- Keeps compressed air in at the joint between an air cylinder's flat end and its cap. Two per actuator, 10,000 a year.
- One closed seal must enclose both the 40 mm cylinder bore and a 3 mm air duct, whose centre is 23.5 mm from the bore's axis.
- It lies in a groove in the cap, 2.5 mm wide and 1.4 mm deep. The groove's centre line is a circle of 22.2 mm radius about the bore, joined to a lobe of 3.8 mm radius about the duct. The two inward corners are rounded to 2.5 mm.
- Cap and cylinder meet metal to metal.
- Air at 7 bar, switched at every stroke, and 10 bar at the most; −20 to +80 °C; traces of oil.

A stock O-ring laid in this groove would pull straight across the two inward corners beside the lobe. The seal is therefore moulded to the groove's own centre line, in one piece and without a joint that could leak.

Nitrile rubber suits oily air and this temperature range. Compression moulding suits a plain round cord, and 10,000 a year is enough to keep a mould in use.

The cord is 1.8 mm thick. In the 1.4 mm groove it is squeezed by 0.4 mm, or 22%, enough for a static face joint. Its section of 2.5 mm² fills 73% of the groove's 3.5 mm², so the rubber has room to spread and the cap can still seat on metal.

The part in FreeCAD (millimetres):

```python
"""Cap seal."""

import math

import FreeCAD as App
import Part
from FreeCAD import Vector

DUCT_Y = 23.5
CAP_SEAL_R = 22.2
LOBE_R = 3.8
CAP_CORD = 1.8
LOBE_FILLET = 2.5

# centre of the fillet between the bore circle and the lobe
bore_reach = CAP_SEAL_R + LOBE_FILLET
lobe_reach = LOBE_R + LOBE_FILLET
fillet_x = (bore_reach**2 - lobe_reach**2 + DUCT_Y**2) / (2 * DUCT_Y)
fillet_y = math.sqrt(bore_reach**2 - fillet_x**2)

# where the fillet meets the bore circle and the lobe
bore_x = fillet_x * CAP_SEAL_R / bore_reach
bore_y = fillet_y * CAP_SEAL_R / bore_reach
lobe_x = DUCT_Y + (fillet_x - DUCT_Y) * LOBE_R / lobe_reach
lobe_y = fillet_y * LOBE_R / lobe_reach

# middle of the fillet arc
mid_angle = (math.atan2(fillet_y, fillet_x) + math.atan2(fillet_y, fillet_x - DUCT_Y)) / 2
mid_x = fillet_x - LOBE_FILLET * math.cos(mid_angle)
mid_y = fillet_y - LOBE_FILLET * math.sin(mid_angle)

# The middle line of the cap seal: round the bore, with a lobe round the duct.
bore_top = Vector(bore_x, bore_y, 0)
bore_bottom = Vector(bore_x, -bore_y, 0)
lobe_bottom = Vector(lobe_x, -lobe_y, 0)
lobe_top = Vector(lobe_x, lobe_y, 0)
cap_seal_line = Part.Wire([
    Part.Arc(bore_top, Vector(-CAP_SEAL_R, 0, 0), bore_bottom).toShape(),
    Part.Arc(bore_bottom, Vector(mid_x, -mid_y, 0), lobe_bottom).toShape(),
    Part.Arc(lobe_bottom, Vector(DUCT_Y + LOBE_R, 0, 0), lobe_top).toShape(),
    Part.Arc(lobe_top, Vector(mid_x, mid_y, 0), bore_top).toShape(),
])

cord = Part.Wire(Part.makeCircle(CAP_CORD / 2, bore_top, Vector(-bore_y, bore_x, 0)))
result = cap_seal_line.makePipeShell([cord], True, False, 1)
Part.show(result)
```
